This clamp plate holds a hand plane's blade to its bed. It hooks under a fixed screw, a cam lifts its upper end, and its lower end presses near the edge. Datum: screw axis; distances up the bed, heights from the bed.

- Screw: 5 mm shank, 9.4 mm head, underside at 12.3 mm. The plate must come off without turning it.
- Pressing point: a crown at -28 mm, height 6.2 mm. Elsewhere the blade stack is 4.8 mm high, but for the end of its own 6 mm screw, which stands 6.3 mm high at +13.5 mm.
- Cam lever: 6.8 mm wide, on a 2.5 x 14 mm pin at +36.5 mm, height 10.25 mm. The plate also stops the open lever, whose side then stands 2.9 mm from the pin's axis.
- Leaf spring: 6.6 mm wide, fixed underneath by a 2 mm countersunk rivet at +15 mm, its upper face at height 9 mm.
- Screw force: 300 N, briefly 430 N. The cam takes 43 percent of it.
- Room between side walls: 31 mm. 500 a year, handled daily.

The plate is a beam held down in the middle and loaded at both ends. It is 4.1 mm thick and 29 mm wide over the blade, and curves in to a neck of about 13 mm. At 430 N the cam end sees about 187 N. At the rivet hole, 21.5 mm away, that gives about 110 MPa.

A keyhole lets it off the screw: a 10 mm round end passes the head, then 8 mm of sliding brings the 5.3 mm slot under it. The nose curves down to a flat pad 4 mm long on the crown, and is 1.2 mm thick at its tip so that shavings ride over it.

At the top, a 7 mm slot forms two lugs for the cam lever, and its closed end stops the open lever. A shallow groove underneath seats the spring and keeps it straight. The pin hole is only 0.01 mm tight, to spare the lugs.

It is milled from nickel silver bar from the top, underside and edges, then polished. At this number a casting tool wouldn't pay.

The part in OpenSCAD (millimetres):

```openscad
// Lever cap. x runs up the bed from a point 35 mm below the screw's axis; z is the height from the bed.

$fn = 96;
eps = 0.01;
arc_steps = 64;

IRON_T = 2.8;
BREAKER_T = 2;
HUMP_H = 1.4;
HUMP_RISE = 6;
HUMP_FALL = 10;
HUMP_R = 3;
STACK = IRON_T + BREAKER_T;
HUMP_TOP = STACK + HUMP_H
    - (HUMP_R + BREAKER_T / 2) * (cos((HUMP_FALL - HUMP_RISE) / 2) / cos((HUMP_FALL + HUMP_RISE) / 2) - 1);
CAP_W = 29;
CAP_UNDER = 8.2;
CAP_TOP = 12.3;
CAP_SHOULDER = 37;
CAP_END = 78.5;
NECK_S = 63;
NECK_W = 13.2;
LUG_S = 74;
LUG_W = 14.4;
END_W = 11.6;
FORK_SLOT = 7;
// nose and keyhole
NOSE = 5;
NOSE_PAD = 4;
NOSE_T = 1.2;
NOSE_END = 29;
KEY_W = 5.3;
KEY_D = 10;
KEY_L = 8;
CAP_SCREW_S = 35;
CAM_S = 71.5;
CAM_N = (CAP_UNDER + CAP_TOP) / 2;
CAM_PIN_D = 2.5;
CAM_PRESS = 0.01;
CAM_STOP = 2.9;
SPRING_GROOVE = 44.5;
SPRING_SEAT = 9;
RIVET_S = 50;
RIVET_HOLE = 2.1;
RIVET_HEAD = 3.5;
RIVET_ANGLE = 82;  // a stock countersink, into which the 75 degree head spreads as it is set

function reverse(pts) = [for (i = [len(pts) - 1 : -1 : 0]) pts[i]];

// arc from a through b to c, above its centre
function arc_through(a, b, c) =
    let (
        u = b - a,
        v = c - a,
        centre = a + [v[1] * (u * u) - u[1] * (v * v), u[0] * (v * v) - v[0] * (u * u)] / (2 * cross(u, v)),
        radius = norm(a - centre),
        start = atan2(a[1] - centre[1], a[0] - centre[0]),
        end = atan2(c[1] - centre[1], c[0] - centre[0])
    )
    [for (i = [0 : arc_steps])
        let (t = start + (end - start) * i / arc_steps)
        centre + radius * [cos(t), sin(t)]];

// arc that leaves p level, towards -x, and drops by rise over run
function level_arc(p, run, rise) =
    let (
        radius = (run * run + rise * rise) / (2 * rise),
        half = atan2(rise, run)
    )
    [for (i = [0 : arc_steps])
        let (t = 2 * half * i / arc_steps)
        p - radius * [sin(t), 1 - cos(t)]];

module keyhole() {
    hull()
        for (x = [CAP_SCREW_S - KEY_L, CAP_SCREW_S])
            translate([x, 0]) circle(d = KEY_W);
    translate([CAP_SCREW_S - KEY_L, 0]) circle(d = KEY_D);
}

module cap_plan() {
    edge = concat(
        [[NOSE - eps, -CAP_W / 2]],
        arc_through([CAP_SHOULDER, -CAP_W / 2], [NECK_S, -NECK_W / 2], [LUG_S, -LUG_W / 2]),
        [[CAP_END, -END_W / 2]]
    );
    linear_extrude(height = CAP_TOP + eps)
        difference() {
            polygon(concat(edge, [for (p = reverse(edge)) [p[0], -p[1]]]));
            keyhole();
        }
}

module cap_side() {
    // the underside arc runs level into the flat at NOSE_END
    under = level_arc([NOSE_END, CAP_UNDER], NOSE_END - NOSE - NOSE_PAD, CAP_UNDER - HUMP_TOP);
    top = level_arc([NOSE_END, CAP_TOP], NOSE_END - NOSE, CAP_TOP - HUMP_TOP - NOSE_T);
    rotate([90, 0, 0])
        linear_extrude(height = 2 * CAP_W, center = true)
            polygon(concat(
                under,
                [[NOSE, HUMP_TOP]],
                reverse(top),
                [[CAP_END + eps, CAP_TOP], [CAP_END + eps, CAP_UNDER]]
            ));
}

// groove for the spring
module groove() {
    translate([SPRING_GROOVE, -FORK_SLOT / 2, 0])
        linear_extrude(height = SPRING_SEAT)
            offset(r = 2) offset(delta = -2)
                square([CAP_END, FORK_SLOT]);
}

module fork() {
    translate([CAM_S - CAM_STOP, -FORK_SLOT / 2, 0])
        cube([20, FORK_SLOT, CAP_TOP + eps]);
}

module cam_pin() {
    translate([CAM_S, 0, CAM_N])
        rotate([90, 0, 0])
            cylinder(h = CAP_W, d = CAM_PIN_D - CAM_PRESS, center = true);
}

module rivet_hole() {
    sink = RIVET_HEAD / 2 / tan(RIVET_ANGLE / 2);
    translate([RIVET_S, 0, 0]) {
        cylinder(h = CAP_TOP + eps, d = RIVET_HOLE);
        translate([0, 0, CAP_TOP - sink])
            cylinder(h = sink + eps, r1 = 0, r2 = (sink + eps) * tan(RIVET_ANGLE / 2));
    }
}

module cap() {
    difference() {
        intersection() {
            cap_plan();
            cap_side();
        }
        groove();
        fork();
        cam_pin();
        rivet_hole();
    }
}

cap();
```
